Below a drone's hub, a floating plate carries the gimbal and camera, which pull down with 50 N at full thrust. From the hub's axis, it hangs on M3 standoffs at 57.5 and 90.5 mm along three lines 120° apart, and the gimbal bolts up to it at (±16, ±16) mm, with x along one of these lines. Fixed screw heads 5.7 mm in diameter point down at 48.5 and 99.5 mm on each line, almost touching the plate's level, and mustn't stop it when it rises 1.7 mm; a 2.5 mm hex key must also reach hub screws above it, 42.2 mm along each line and 5.9 mm to either side. The standoffs hang from O-ring isolators, one on each line; their rings' feet reach down to 0.6 mm above the plate, from 63 to 85 mm out, and are 8.3 mm wide at the level where the plate's top ends its rise. Plan for 1,000 a year.

Three tapered arms reach the standoffs, joined by a round centre of 29 mm radius that takes the gimbal's four press nuts.

Each arm carries 17 N, acting 74 mm out on average. The weakest section is at the key holes, 42.2 mm out, where about 12.8 mm of width remains. There 16.7 × 31.8 / (12.8 × 2² / 6) gives about 62 MPa, so 2 mm of 7075-T6 is enough. It is routed, as a laser leaves fine cracks along the edges of 7075, then reamed for the nuts and anodised.

Two 5 mm holes in each arm pass the hex key, so the hub can be tightened with the camera plate in place. A 7 mm hole lets the inner fixed screw head through as the plate rises. Each arm's tip is cut square at 96 mm, which leaves the same 0.65 mm to the outer head as round the inner one. A round tip would end at 96.5 mm, 0.15 mm short of the outer head, so the two could touch if the plate swayed outward as it rose. The head would then stop the plate, which it mustn't.

A 24 × 10 mm slot between the standoff holes and a 24 mm central bore save weight; the slot also clears the O-rings' feet, by at least 0.7 mm at the top of the rise. A 23 × 7 mm slot would give them room only for the first 1.2 mm; over the last 0.5 mm its edges would press into the rubber. The slot's corners have a radius of 3 mm, as fully round ends would come within 0.3 mm of the outermost rings even on a 25 × 10 mm slot, too close for a plate that sways. At least 1.8 mm of arm is left on either side. The slot's worst section is 65 mm out, where 7.7 mm of width remains and only the outer standoff's 8.3 N bends it: 8.3 × 25.5 / (7.7 × 2² / 6) gives about 41 MPa, less than at the key holes.

CAD program (FreeCAD, mm):

```python
"""Camera plate. Three arms, one under each isolator."""

from math import acos, cos, hypot, sin
import FreeCAD as App
import Part
from FreeCAD import Vector

PLATE_T = 2  # thickness
SCREW_HOLE, NUT_HOLE = 3.4, 4.4
BOOMS = 6
SECTOR = 360 / BOOMS
CLAMP_PITCH = 32
HUB_CLAMPS = (39.5, 99.5)
ISOLATORS, ISOLATOR_R, ISOLATOR_PITCH = 3, 74, 51
HANGER_PITCH = 33
CAMERA_HUB_R, CAMERA_BORE, CAMERA_BLEND = 29, 24, 10
CAMERA_ROOT_R, CAMERA_TIP_R, CAMERA_WINDOW = 16, 6, (24, 10, 3)  # a tapered arm and its window, which clears the O-rings' feet
CAMERA_REACH = 96  # the arms' tips are cut square here, to clear the isolators' outer screws
KEY_HOLE, HEAD_HOLE = 5, 7  # in the arms: a key reaches the hub's inner screws, and the isolators' inner screws pass whole
GIMBAL_SQUARE = 32  # four M3 press nuts for the gimbal

Z = Vector(0, 0, 1)


def pair(pitch):
    return (-pitch / 2, pitch / 2)


def upright(shape):
    """The straight edges of a shape that run along Z."""
    return [e for e in shape.Edges if isinstance(e.Curve, Part.Line) and e.BoundBox.ZLength > PLATE_T / 2]


def polar(shapes):
    """Copies of the shapes for every arm."""
    return [s.rotated(Vector(), Z, i * 360 / ISOLATORS) for i in range(ISOLATORS) for s in shapes]


def hole(x, y, diameter):
    return Part.makeCylinder(diameter / 2, PLATE_T, Vector(x, y, 0))


ISOLATOR_NUTS = [(ISOLATOR_R + x, 0) for x in pair(ISOLATOR_PITCH)]
HANGERS = [(x, 0) for x in pair(HANGER_PITCH)]
GIMBAL_NUTS = [(x, y) for x in pair(GIMBAL_SQUARE) for y in pair(GIMBAL_SQUARE)]

# An arm: its sides are tangent to the root and tip circles
tip_x = ISOLATOR_R + HANGER_PITCH / 2
side_angle = acos((CAMERA_ROOT_R - CAMERA_TIP_R) / tip_x)
cut_angle = acos((CAMERA_REACH - tip_x) / CAMERA_TIP_R)


def root(angle):
    return Vector(CAMERA_ROOT_R * cos(angle), CAMERA_ROOT_R * sin(angle), 0)


def tip(angle):
    return Vector(tip_x + CAMERA_TIP_R * cos(angle), CAMERA_TIP_R * sin(angle), 0)


middle = (side_angle + cut_angle) / 2
outline = [
    Part.LineSegment(root(-side_angle), tip(-side_angle)),
    Part.Arc(tip(-side_angle), tip(-middle), tip(-cut_angle)),
    Part.LineSegment(tip(-cut_angle), tip(cut_angle)),
    Part.Arc(tip(cut_angle), tip(middle), tip(side_angle)),
    Part.LineSegment(tip(side_angle), root(side_angle)),
    Part.LineSegment(root(side_angle), root(-side_angle)),
]
arm = Part.Face(Part.Wire([c.toShape() for c in outline])).extrude(Vector(0, 0, PLATE_T))

plate = Part.makeCylinder(CAMERA_HUB_R, PLATE_T).multiFuse(polar([arm])).removeSplitter()

# Blend the arms into the hub
kinks = [e for e in upright(plate) if abs(hypot(e.CenterOfMass.x, e.CenterOfMass.y) - CAMERA_HUB_R) < 0.01]
plate = plate.makeFillet(CAMERA_BLEND, kinks)

length, width, radius = CAMERA_WINDOW
window = Part.makeBox(length, width, PLATE_T, Vector(ISOLATOR_R - length / 2, -width / 2, 0))
window = window.makeFillet(radius, upright(window))

cuts = [window]
cuts += [hole(ISOLATOR_R + x, y, SCREW_HOLE) for x, y in HANGERS]
cuts.append(hole(ISOLATOR_NUTS[0][0], 0, HEAD_HOLE))
for side in (-1, 1):
    key = hole(HUB_CLAMPS[0], -side * CLAMP_PITCH / 2, KEY_HOLE)
    cuts.append(key.rotated(Vector(), Z, side * SECTOR / 2))

cuts = polar(cuts)
cuts.append(hole(0, 0, CAMERA_BORE))
cuts += [hole(x, y, NUT_HOLE) for x, y in GIMBAL_NUTS]

result = plate.cut(cuts)
Part.show(result)
```
